Eight pulleys in a wire saw lead diamond wire between the cutting rollers and the spools. This part is the tyre that the wire runs on.

- It sits on an aluminium hub with a plain seat, 106 mm in diameter and 10 mm wide. Datum: the middle of that width, where the wire runs.
- The wire is up to 0.25 mm thick and covered with diamond grit. Its centre must run at 120 mm diameter.
- Wire pull is up to 32 N, and the wire wraps up to half a turn.
- Wire speed is 1,000 m/min, about 2,650 rpm, with reversals all day. The wire drives the pulley, so it must grip and the tyre must be light.
- The diamonds must not cut into the hub, nor be rubbed off.
- The operator lays new wire in by hand.
- Drops of water-based coolant reach it.
- 240 a year.

A metal groove would grind against the diamonds and spoil both. Polyurethane gives way under the grit, grips the wire and is light, so I cast it straight onto the hub, where it can't slip.

The load on it is small. At 32 N on a 60 mm radius the wire presses with 32 / 60 = 0.53 N per mm of length, or about 2 MPa under a wire 0.25 mm wide.

The groove's floor is at 119.75 mm diameter, which puts the centre of a 0.25 mm wire at 120 mm. The floor is 0.4 mm wide, so that wire lies on it and isn't wedged between the flanks. Under it there are 6.9 mm of polyurethane before the diamonds could reach aluminium.

The flanks open at 60° to a mouth of 4 mm, and the lips stand 3 mm above the wire's centre. A hand can drop the wire in, and it slides to the middle.

The model, in OpenSCAD:

```openscad
// Pulley rim.

$fn = 360;

WIRE_D = 0.25;
PULLEY_R = 60;
RIM_WIDE = 10;
RIM_DEEP = 7;
RIM_LIP = 3;
RIM_ROOT = 0.4;

// Revolves an outline of (diameter, z) about z.
module turned(profile) {
    rotate_extrude()
        polygon([for (p = profile) [p[0] / 2, p[1]]]);
}

r = PULLEY_R;

seat = 2 * (r - RIM_DEEP);
lip = 2 * (r + RIM_LIP);
root = 2 * r - WIRE_D;
half = RIM_WIDE / 2;
flank = (RIM_ROOT + (lip - root) * tan(30)) / 2;

turned([
    [seat, -half],
    [lip, -half],
    [lip, -flank],
    [root, -RIM_ROOT / 2],
    [root, RIM_ROOT / 2],
    [lip, flank],
    [lip, half],
    [seat, half]
]);
```
